This shaft carries the rotor of a 12 V micromotor at up to 8,900 rpm and takes the customer's pinion, which has a 2 mm bore and reaches 8 mm in front of the mounting face. Counted from that face, two ball bearings of 2 mm bore, 0/-0.005 mm, have their balls 0.5 and 35.85 mm behind it and must slide on under a 1.4 N preload, a collar of 1.97 mm bore sits 1 to 2 mm in front, another of 2.02 mm bore ends 38.14 mm behind, and a plastic hub moulded on from 23.5 to 32.7 mm behind must pass on 9.4 mNm. The pinion loads it with 8 N across, 4 mm in front of the face, and 10 N along; the rear tip must stay within reach of an anvil, and the yearly need is 30,000.

Bearings, collars and pinion all want one accurate diameter, and the hub wants something to grip. So the blank is cut from stainless 420 wire, pointed and knurled on the header, then hardened and ground on both sides of the knurl.

The ground size is 2 -0.006/-0.009 mm, which is 1.991 to 1.994 mm and slides in the bearings with at least 0.001 mm to spare. An upper limit of -0.004 mm would not always slide: a 1.996 mm shaft binds by 0.001 mm in a 1.995 mm bore, and 1.4 N will not move it. The 8 N acts 4.5 mm from the front balls: 36 N mm over a section modulus of 0.78 mm³ is 46 MPa, low for hardened steel.

The knurl is 2.2 mm across and 2.5 mm long, at the hub's front end. There 9.4 mNm puts only 0.5 MPa of shear on the plastic. Standing proud of the ground diameter, it leaves both ends free for bearings to slide on.

The length is 47 mm: 8 mm in front, and 2 mm beyond the rear bearing, which first meet the anvil and later take the rear collar. Both tips have 0.2 mm chamfers.

The model, in CadQuery:

```python
"""Shaft."""

import cadquery as cq

BODY_L = 36
FRONT_WALL = 5
BEARING_BORE = 2
MAGNET_L = 13
PEDESTAL_L = 4
SHAFT_D = BEARING_BORE - 0.006  # 2 -0.006/-0.009 slides in every inner ring; -0.004 can bind
SHAFT_FRONT = 8
SHAFT_REAR = 3
SHAFT_CHAMFER = 0.2
KNURL_D = 2.2
KNURL_L = 2.5
PLATE_T = 1.5
HUB_BOSS_H = 0.5
END_GAP = 1.5  # hub to magnet
MAGNET_Z = -FRONT_WALL - PEDESTAL_L - MAGNET_L  # rear face
ROTOR_Z = MAGNET_Z - END_GAP - HUB_BOSS_H - PLATE_T  # rear face of the hub's plate
KNURL_Z = ROTOR_Z + (PLATE_T - KNURL_L) / 2
SHAFT_END_Z = -BODY_L - SHAFT_REAR

shaft = (
    cq.Workplane("XY", origin=(0, 0, SHAFT_END_Z))
    .circle(SHAFT_D / 2)
    .extrude(SHAFT_FRONT - SHAFT_END_Z)
    .edges("%CIRCLE")
    .chamfer(SHAFT_CHAMFER)
)
knurl = (  # straight knurl, which drives the hub
    cq.Workplane("XY", origin=(0, 0, KNURL_Z))
    .circle(KNURL_D / 2)
    .extrude(KNURL_L)
)

result = shaft.union(knurl)
```
